- Upright end fin on the wing of a robot car. Its job is the racing-car look, and pupils will use it as a handle.
- Datum: front corner of the fin's foot on the wing's top face; x rearward, y up, mm.
- The wing is 3 thick. It has two slots, 3.5 x 4.3, centred at x 5.5 and 18.5, and an M3 clearance hole at x 12.
- An M3 screw comes up through that hole and stands 9 above the wing. The fin must be removable with a screwdriver.
- Room: the wing tip offers about 26 along x; height up to 50.
- Load: the whole car, 440 g or 4.3 N, pulling in any direction at the top.
- Required: 2,000 a year, one shape for left and right.

One flat shape can serve both sides if nothing on it is handed, so the fin is laser-cut from 3 mm acrylic. It is 24 mm long and 30 mm high.

Two tabs, 4 mm wide and 3 mm long, drop into the wing's slots and end flush below. Between them a T-shaped slot takes the screw and a plain M3 nut. The nut's opening starts 5 mm up and is 5.8 mm wide, so the 5.5 mm nut can't turn. The screw's channel is 10 mm deep for its 9 mm of length. No thread is cut in the acrylic.

The outline has a shoulder, a notch, a forward bulge, a narrow tip and a small eye, all for looks. The notch, 12 mm up, leaves about 13 mm of width. A sideways pull of 4.3 N at the top bends it with 4.3 x 18 = 77 N·mm, about 4 MPa. At the foot, the tabs alone would see about 11 MPa: to be tested.

The part in build123d (millimetres):

```python
"""Fin. Drawn flat: x runs rearward along the wing, y rises from it."""

from build123d import *

SHEET = 3
M3_CUT = 3.4
TAB_PLAY = 0.3
NUTS = {3: (5.5, 2.4), 2: (4, 1.6)}  # ISO 4032: across flats, high
FIN_L = 24
FIN_H = 30
FIN_SHOULDER, FIN_NOTCH, FIN_BULGE, FIN_NECK = 9, (8, 12), (-4.5, 21), (12, 26)  # the front edge, from the wing up
FIN_PEAK, FIN_BACK = (10.5, 14.5), [(16, 20), (20, 11)]
FIN_EYE, FIN_EYE_AT, FIN_TAB, FIN_TAB_AT = (5, 3), (10.5, 18.5), 4, 6.5
FIN_NUT_Z, FIN_SLOT = 5, 10

with BuildPart() as fin:
    with BuildSketch() as shape:
        Polygon((0, 0), (FIN_L, 0), (FIN_L, FIN_SHOULDER), *reversed(FIN_BACK), (FIN_PEAK[1], FIN_H), (FIN_PEAK[0], FIN_H),
                FIN_NECK, FIN_BULGE, FIN_NOTCH, (0, FIN_SHOULDER), align=None)
        for corners, radius in (([(x, FIN_H) for x in FIN_PEAK], 1), ([FIN_NOTCH, FIN_NECK], 1.5),
                                ([FIN_BULGE, (0, FIN_SHOULDER), (FIN_L, FIN_SHOULDER), FIN_BACK[1]], 3.5), ([FIN_BACK[0]], 20)):
            fillet([shape.vertices().sort_by_distance(corner)[0] for corner in corners], radius)
        with Locations(FIN_EYE_AT):
            SlotOverall(*FIN_EYE, rotation=90, mode=Mode.SUBTRACT)
        with Locations((FIN_L / 2, 0)):
            with GridLocations(2 * FIN_TAB_AT, 0, 2, 1):
                Rectangle(FIN_TAB, SHEET, align=(Align.CENTER, Align.MAX))
            Rectangle(M3_CUT, FIN_SLOT, align=(Align.CENTER, Align.MIN), mode=Mode.SUBTRACT)
        with Locations((FIN_L / 2, FIN_NUT_Z)):
            Rectangle(NUTS[3][0] + TAB_PLAY, NUTS[3][1] + TAB_PLAY, align=(Align.CENTER, Align.MIN), mode=Mode.SUBTRACT)
    extrude(amount=SHEET)

result = fin.part
```
